On each side of a stage lamp a bracket joins the body to the strap that it tilts on. Both sides use the same piece, so 6,000 are made a year.

Datum: the flat pad on the lamp's side, with the pivot axis square to its middle.
- The pad is 44 mm wide along the beam and about 88 high. It has four M4 tapped holes, 29 mm apart along the beam and 50 apart in height.
- A friction washer, 30 mm across, bears on the bracket 27 mm out from the pad.
- An M8 clamping bolt on the axis enters 18 mm deep from that face and must find its thread there. It pulls with about 1,560 N and is turned daily.
- The outer strap carries up to 160 N across the axis, 36 mm out from the pad, in any direction, as the lamp tilts.
- The lamp body is warm; the air is dry.

Four screws, a tall boss and a thread in one piece suit a die casting in A380 at this number; milling would turn most of a block into chips.

The base is 42 × 64 mm and 5 thick. The worst load lies along the short side: 160 N × 36 mm tips the bracket about its edge, and two screws, 35.5 mm away, take 160 × 36/(2 × 35.5) = 81 N each. That is little for an M4.

The boss is 30 mm across at its face, so the whole washer is supported, and widens toward the base with 2 degrees of draft. It is cored from behind with walls of about 3.5 mm, because a solid boss would shrink and leave pores around the thread. A column stays in the middle for the M8, which is tapped right through. The bolt's 18 mm of engagement is more than twice its diameter, which helps a soft thread that is used daily. Two tapering gussets brace the boss along the longer side.

CAD program (FreeCAD, mm):

```python
"""Pivot bracket."""

from math import radians, tan

import FreeCAD as App
import Part
from FreeCAD import Vector


def corners(x, y):
    return [(i * x, j * y) for i, j in ((1, 1), (-1, 1), (-1, -1), (1, -1))]


CLEAR = {3: 3.4, 4: 4.5, 5: 5.5, 8: 8.5}  # clearance holes
BRACKET, BRACKET_T, BRACKET_H, BRACKET_BOSS, BRACKET_WALL = (42, 64), 5, 27, 30, 3.5
BRACKET_SCREWS, GUSSET_T = corners(14.5, 25), 4


def closed(points):
    """A closed wire through the points."""
    return Part.makePolygon(points + points[:1])


def turned(*points):
    """A solid of revolution about z from (r, z) corners."""
    profile = Part.Face(closed([Vector(r, 0, z) for r, z in points]))
    return profile.revolve(Vector(0, 0, 0), Vector(0, 0, 1), 360)


def drafted(r, height, angle):
    """A pin that stands on z = 0 and narrows upward."""
    return Part.makeCone(r, r - height * tan(radians(angle)), height)


def drafted_plate(length, width, height, radius, angle):
    """A plate with round corners that stands on z = 0 and narrows upward."""
    x, y = length / 2, width / 2
    inset = height * tan(radians(angle))
    cx, cy = x - radius, y - radius  # corner centres

    along_x = [(-x, 0), (x, 0), (x - inset, height), (inset - x, height)]
    along_y = [(-y, 0), (y, 0), (y - inset, height), (inset - y, height)]
    slab_x = Part.Face(closed([Vector(u, -cy, z) for u, z in along_x])).extrude(Vector(0, 2 * cy, 0))
    slab_y = Part.Face(closed([Vector(-cx, v, z) for v, z in along_y])).extrude(Vector(2 * cx, 0, 0))

    rounds = []
    for i, (px, py) in enumerate(corners(cx, cy)):
        quarter = Part.makeCone(radius, radius - inset, height, Vector(0, 0, 0), Vector(0, 0, 1), 90)
        quarter.Placement = App.Placement(Vector(px, py, 0), App.Rotation(Vector(0, 0, 1), 90 * i))
        rounds.append(quarter)
    return slab_x.multiFuse([slab_y] + rounds).removeSplitter()


def bracket_casting():
    r, w, h = BRACKET_BOSS / 2, BRACKET_WALL, BRACKET_H
    plate = drafted_plate(*BRACKET, BRACKET_T, 6, 3)
    body = plate.fuse(drafted(r + h * tan(radians(2)), h, 2)).removeSplitter()
    foot = [
        e
        for e in body.Edges
        if isinstance(e.Curve, Part.Circle) and e.Curve.Center.distanceToPoint(Vector(0, 0, BRACKET_T)) < 0.001
    ]
    body = body.makeFillet(1.2, foot)

    lower = corners((GUSSET_T + 1) / 2, (BRACKET[1] - 4) / 2)
    upper = corners((GUSSET_T - 0.5) / 2, (BRACKET_BOSS - 2) / 2)
    gusset = Part.makeLoft(
        [
            closed([Vector(x, y, BRACKET_T) for x, y in lower]),
            closed([Vector(x, y, h - 4) for x, y in upper]),
        ],
        True,
    )

    pocket = turned((3 + w, 0), (r - w + 1.2, 0), (r - w + 0.2, h - w), (4 + w, h - w))  # cored from behind
    pocket = pocket.makeFillet(1, [e for e in pocket.Edges if e.BoundBox.ZMin > h - w - 0.01])
    return body.fuse(gusset).removeSplitter().cut(pocket)


pivot = Part.makeCylinder(8 / 2, BRACKET_H)  # M8
screws = [Part.makeCylinder(CLEAR[4] / 2, BRACKET_T, Vector(x, y, 0)) for x, y in BRACKET_SCREWS]

result = bracket_casting().cut(pivot)
for screw in screws:
    result = result.cut(screw)
result = result.removeSplitter()
Part.show(result)
```
